A soft gripper finger, 28 mm wide, sits on two cross posts of its holder. The side from which it is slipped on needs a cover that keeps it there and steadies the posts' free ends. Origin: the lower post; x away from the gripped object, y toward the fingertip.

- Posts: Ø6, at (0, 0) and (30, 35.5), flush with the finger's side. A third fixing point in the holder lies at (30, 3).
- All three have pilot holes for 2.9 mm tapping screws with 5.5 mm heads.
- The finger may push the upper post with 156 N, half of which comes to this cover.
- The opposite finger's face closes to x = −5.
- The gripper's left and right fingers both need one, 800 a year in all.
- People handle it when they change fingers.

This can be a flat plate, and a flat plate without sunk holes has no left or right: turned over, it fits the other finger. I print it in PA12 powder, 3 mm thick.

The outline is a 39.5 × 52 mm rectangle with its upper inner corner cut off at a slant along the finger's root, so the ribs beyond stay free to bend. Its inner edge stops at x = −4.5, half a millimetre behind the gripping face, and the cheeks never touch before the fingers do. Corners have 2 mm radii for the hands.

Three Ø3.2 holes clear the screws, their centres at least 4.5 mm from every edge. At the upper one, 78 N presses on 2.9 × 3 mm, which is 9 MPa and no trouble for PA12.

CAD program (CadQuery, mm):

```python
"""Cheek. Drawn in the gripper's coordinates: the lower post is at (42, 141), and z = 0 is the middle of the plate's thickness."""

import cadquery as cq

CHEEK = ((37.5, 130), (77, 130), (77, 182), (67, 182), (37.5, 146))
CHEEK_T = 3
FIN_EYES = ((42, 141), (72, 176.5))
CHEEK_SCREW = (72, 144)

cheek = (
    cq.Workplane("XY")
    .polyline(CHEEK)
    .close()
    .extrude(CHEEK_T / 2, both=True)
    .edges("|Z")
    .fillet(2)
    .faces(">Z")
    .workplane(origin=(0, 0, 0))
    .pushPoints([*FIN_EYES, CHEEK_SCREW])
    .hole(3.2)
)

result = cheek
```
